Air-bearing pads on a measuring machine must tilt freely to lie flat on their track, while their height is set to a few microns and then locked; this part links pad and machine. With zero at the centre of tilt, the pad has a hard-anodised socket 8.2 mm wide, ending in a 118 degree cone that suits an 8 mm ball, and an O-ring 7.5 x 1 at +0.95 that should keep the pad from dropping off; the aluminium wall that carries the part starts at 3.75, is 10 or 12 thick by its place, and can be reached only from its far side. The push is up to 1100 N, and 4000 are needed a year.

The pad needs a ball to tilt on, and the fitter needs a fine screw to set it, so both are one turned piece of 42CrMo4. The 8 mm ball end is hardened against wear in the anodised cone.

Behind the ball the neck narrows to 7.6 mm between 0.4 and 3. The O-ring snaps in there and holds the pad, which can still tilt. At 1100 N the neck sees 24 MPa.

From 4 to 23 runs an M10 x 1 thread. With a pitch of 1 mm, 5 µm of film is 1.8 degrees of turn, which a hand can still set. A thin nut, 5 high, locks the stud on the far side of the wall and ends at 20.75 on the thicker one. The stud stands out beyond it, with a slot 1.6 wide and 2 deep, so a driver holds the setting while the nut is tightened.

The part in build123d (millimetres):

```python
"""Ball stud."""

import math
from build123d import *

BALL_D = 8
STUD_D = 10
STUD_L = 23
BALL_NECK = (7.6, (0.4, 3))
DRIVER_SLOT = 1.6
SLOT_DEPTH = 2
RIGHT, BACK, UP = Vector(1, 0, 0), Vector(0, 1, 0), Vector(0, 0, 1)
CUT = Mode.SUBTRACT


def at(origin, z=UP, x=None):
    """A place: origin, and the ways in which the piece's z and x point."""
    z = Vector(z)
    return Plane(Vector(origin), x_dir=Vector(x) if x is not None else (RIGHT if abs(z.X) < 0.5 else BACK), z_dir=z).location


def outline(points):
    """A sketch through corners (u, v) or (u, v, radius)."""
    corners, ends = [Vector(*p[:2]) for p in points], []
    for k, corner in enumerate(corners):
        radius = points[k][2] if len(points[k]) > 2 else 0
        before, after = (corners[k - 1] - corner).normalized(), (corners[(k + 1) % len(corners)] - corner).normalized()
        half = math.radians(before.get_angle(after)) / 2
        middle = corner + (before + after).normalized() * (radius / math.sin(half) - radius) if radius else None
        ends.append((corner + before * (radius / math.tan(half)), middle, corner + after * (radius / math.tan(half))))
    with BuildSketch() as sketch:
        with BuildLine():
            for k, (start, middle, end) in enumerate(ends):
                if (ends[k - 1][2] - start).length > 1e-6:
                    Line(ends[k - 1][2], start)
                if middle is not None:
                    ThreePointArc(start, middle, end)
        make_face()
    return sketch.face()


def span(size, middle=0):
    return (middle - size / 2, middle + size / 2)


def block(x, y, z, mode=Mode.ADD):
    with Locations((sum(x) / 2, sum(y) / 2, sum(z) / 2)):
        Box(abs(x[1] - x[0]), abs(y[1] - y[0]), abs(z[1] - z[0]), mode=mode)


def turned(profile, start=(0, 0, 0), way=UP, mode=Mode.ADD):
    """Revolves corners (radius, z) about the line from start along way."""
    revolve(at(start, way) * (Plane.XZ * outline(profile)), Axis(start, way), mode=mode)


STUD_THREAD = (BALL_NECK[1][1] + 1, STUD_L)


def ball_end(shank):
    """A ball with the neck behind it; shank is the outline that follows, as (radius, z)."""
    neck, (start, end) = BALL_NECK
    with BuildPart() as pin:
        Sphere(BALL_D / 2, arc_size2=0, align=(Align.CENTER, Align.CENTER, Align.MAX))
        turned([(0, 0), (BALL_D / 2, 0), (BALL_D / 2, start), (neck / 2, start), (neck / 2, end), (BALL_D / 2, end), *shank, (0, shank[-1][1])])
    return pin.part


r = STUD_D / 2
with BuildPart() as stud:
    add(ball_end([(r, STUD_THREAD[0]), (r, STUD_L - 0.8), (r - 0.8, STUD_L)]))  # M10 x 1
    block(span(12), span(DRIVER_SLOT), (STUD_L - SLOT_DEPTH, STUD_L), CUT)  # for the driver that sets the film

result = stud.part
```
